A vacuum wand needs 2,000 end caps a year that open for battery changes, let a coil charge through them, drain static and survive a 1 m drop. Heights run from the underside, y backward from the axis: the stand's socket has 14.9 mm radius at the floor and 16.7 mm at 18.5 mm; the 35 mm grip starts at 42 mm, its bore narrowing to 31.2 mm at 54 mm, with a flat at y −15 mm above 52.5 mm and M2 screw seats front and back at 49 mm. Inside are a chassis of 12.3 mm radius from 4.7 mm up, with a lengthwise groove of 2.55 mm radius centred on x 4.2, y 12.95 to pass the exhaust, a 22 mm coil reaching down to 2.5 mm, and a 17 mm cell at y 2.5 mm, loose toward the back; a rubber exhaust leg at x 4.2, y 12.95, height 53.2 mm must feed a 10 mm vent plug at the back, at 34 mm.

Charging asks for a thin floor, the exhaust for a closed path past the cell. I injection-mould the cap in dissipative polycarbonate.

The floor is 2 mm thick and clears the coil by 0.5 mm. A ledge round it lies 0.4 mm below the chassis, so in a drop the chassis lands there before the coil touches. 

A 12 mm long spigot enters the grip. A flat at its front allows only one position, which lines up the exhaust. Two inner flats leave about 2.6 mm of wall for 2.5 mm brass inserts, whose threads outlast plastic ones.

The duct is 1.8 mm wide and 20.9 mm deep, too slender for a mould pin, so it is drilled. Its mouth at 54 mm squeezes the rubber leg by 0.8 mm. The rib around it passes within 1 mm of the cell and keeps it in place. Near the seam the wall is at least 3.7 mm thick and may sink.

CAD program (CadQuery, mm):

```python
"""End cap. A duct drilled down its back wall leads the filtered air to the vent. The inserts widen their moulded holes as they melt in."""

from math import radians, tan
import cadquery as cq

LONG_DRAFT = 0.6  # on long cores and ribs
GRIP_R = 17.5
CAP_H = 42
KEY_FLAT_Z = 52.5
SCREW_Z = 49
CAP_OUTLINE = [(14.5, 0), (16.35, 19), (17.4, CAP_H)]
CAP_FLOOR, CAP_TOP, SPIGOT_R = 2, 54, 15.6
CAP_BORE_R, CAP_LEDGE_R, CAP_WELL_R, CAP_FLAT = 14, 12.6, 11.7, 13
INSERT_D = 3
INSERT_HOLE = 2.7
DUCT_X, DUCT_Y, DUCT_D, DUCT_BORE = 4.2, 12.95, 3.6, 1.8
VENT_Z, VENT_Y, VENT_SEAT_D, VENT_BORE = 34, 15.3, 10.2, 8
DUCT_L = CAP_TOP - VENT_Z + DUCT_BORE / 2
PORT_D = 1.5
BEZEL_BACK, BEZEL_FLOOR = 16.1, 1.1
CHASSIS_Z = 4.7
CHASSIS_PLAY = 0.4


def turned(*outline):
    """A body of revolution about Z from (radius, height) corners."""
    return cq.Workplane("XZ").polyline(outline).close().revolve(360, (0, 0, 0), (0, 1, 0))


def pin(d, start, end, draft=LONG_DRAFT):
    """A round pin on Z, d across at start, that narrows toward end."""
    return turned((0, start), (d / 2, start), (d / 2 - abs(end - start) * tan(radians(draft)), end), (0, end))


def vent_pocket(length):
    """The plug's seat, a blind room under its holes, and the port from the duct."""
    return (
        cq.Workplane("XZ", origin=(0, VENT_Y, VENT_Z))
        .circle(VENT_SEAT_D / 2)
        .extrude(-length)
        .moveTo(0, 0)
        .circle(VENT_BORE / 2)
        .extrude(1)
        .moveTo(DUCT_X, 0)
        .circle(PORT_D / 2)
        .extrude(VENT_Y - DUCT_Y)
    )


as_moulded = False

ledge = CHASSIS_Z - CHASSIS_PLAY
flat_foot = CAP_FLAT - CAP_TOP * tan(radians(LONG_DRAFT))
flats = (  # two flats back the inserts
    cq.Workplane("YZ")
    .polyline([(-flat_foot, 0), (flat_foot, 0), (CAP_FLAT, CAP_TOP), (-CAP_FLAT, CAP_TOP)])
    .close()
    .extrude(GRIP_R, both=True)
)
room = (
    turned((0, CAP_FLOOR), (CAP_WELL_R - 0.1, CAP_FLOOR), (CAP_WELL_R, ledge), (CAP_LEDGE_R, ledge), (CAP_BORE_R, CAP_TOP), (0, CAP_TOP))
    .intersect(flats)
    # the duct's rib also keeps the cell in its cradle
    .cut(pin(DUCT_D, CAP_TOP, 0, -LONG_DRAFT).translate((DUCT_X, DUCT_Y, 0)))
)

section = (
    cq.Sketch()
    .arc(*CAP_OUTLINE)
    .segment(CAP_OUTLINE[-1], (0, CAP_H))
    .segment((0, CAP_H), (0, 0))
    .segment((0, 0), CAP_OUTLINE[0])
    .assemble()
    .vertices(cq.selectors.NearestToPointSelector((*CAP_OUTLINE[0], 0)))
    .fillet(2)
    .reset()
)
cap = (
    cq.Workplane("XZ")
    .placeSketch(section)
    .revolve(360, (0, 0, 0), (0, 1, 0))
    .union(pin(2 * SPIGOT_R, CAP_H, CAP_TOP))
    .cut(room)
)

# key flat: the cap goes on one way round
key_flat = cq.Workplane("XY").box(GRIP_R, 2, 2, centered=(True, False, False))
cap = cap.cut(key_flat.translate((0, BEZEL_FLOOR - BEZEL_BACK + 0.15 - 2, KEY_FLAT_Z - 0.3)))

# insert holes, front and back of the cap's spigot
cap = cap.cut(
    cq.Workplane("XZ", origin=(0, 0, SCREW_Z))
    .circle((INSERT_HOLE if as_moulded else INSERT_D) / 2)
    .extrude(SPIGOT_R, both=True)
)
if not as_moulded:
    cap = cap.cut(
        cq.Workplane("XY", origin=(DUCT_X, DUCT_Y, CAP_TOP))
        .circle(DUCT_BORE / 2)
        .extrude(-DUCT_L)
    )
cap = cap.cut(vent_pocket(3))

result = cap
```
